When a robot's lower arm runs past its travel, a lug on the arm meets a block on the turret, and something softer than iron should touch first. Radii are from the shoulder axis, and x runs along it. The lug's face spans radii 174 to 224 and x = 34 to 140, with corners rounded up to 5 mm; the block's spans 173 to 214 and x = 30 to 88, with 3 mm corners. At contact the faces are parallel and 6 mm apart. It meets slow overruns; a crash at the drive's peak, with the weight of the stretched arm and its load added, puts about 69 kN on the lug, and the piece may then be replaced. Grease and weld dust are about. There is one on each side of the lug, 3,000 a year.

A pad that hangs over an edge gets cut by it, so the plan size comes from where both faces are flat. The pad is 32 mm along the radius and 48 along the axis. Centred at radius 195 and x = 62, it covers 179 to 211 and 38 to 86, inside both faces and clear of the lug's rounded edges.

The gap sets the thickness at 6 mm. NBR stands grease, and a steel-rule die cuts the pad from sheet in one stroke. It is bonded on, as screw heads would strike the block. The corners are rounded at 2 mm, where peeling would start.

In a crash the pad sees 69,000 / (32 x 48) = 45 MPa, which crushes rubber. It cushions slow contact only, and is scraped off and renewed after anything worse.

CAD program (FreeCAD, mm):

```python
"""Shoulder buffer. Here x runs along the radius and y along the shoulder axis; the origin is the middle of the face bonded to the lug, at radius 195 and the brief's x = 62."""

import FreeCAD as App
import Part
from FreeCAD import Vector

BUFFER = (32, 48, 6)


def make_buffer(long, wide, t):
    pad = Part.makeBox(long, wide, t, Vector(-long / 2, -wide / 2, 0))
    corners = [e for e in pad.Edges if abs(e.CenterOfMass.z - t / 2) < 1e-6]
    return pad.makeFillet(2, corners)


result = make_buffer(*BUFFER)
Part.show(result)
```
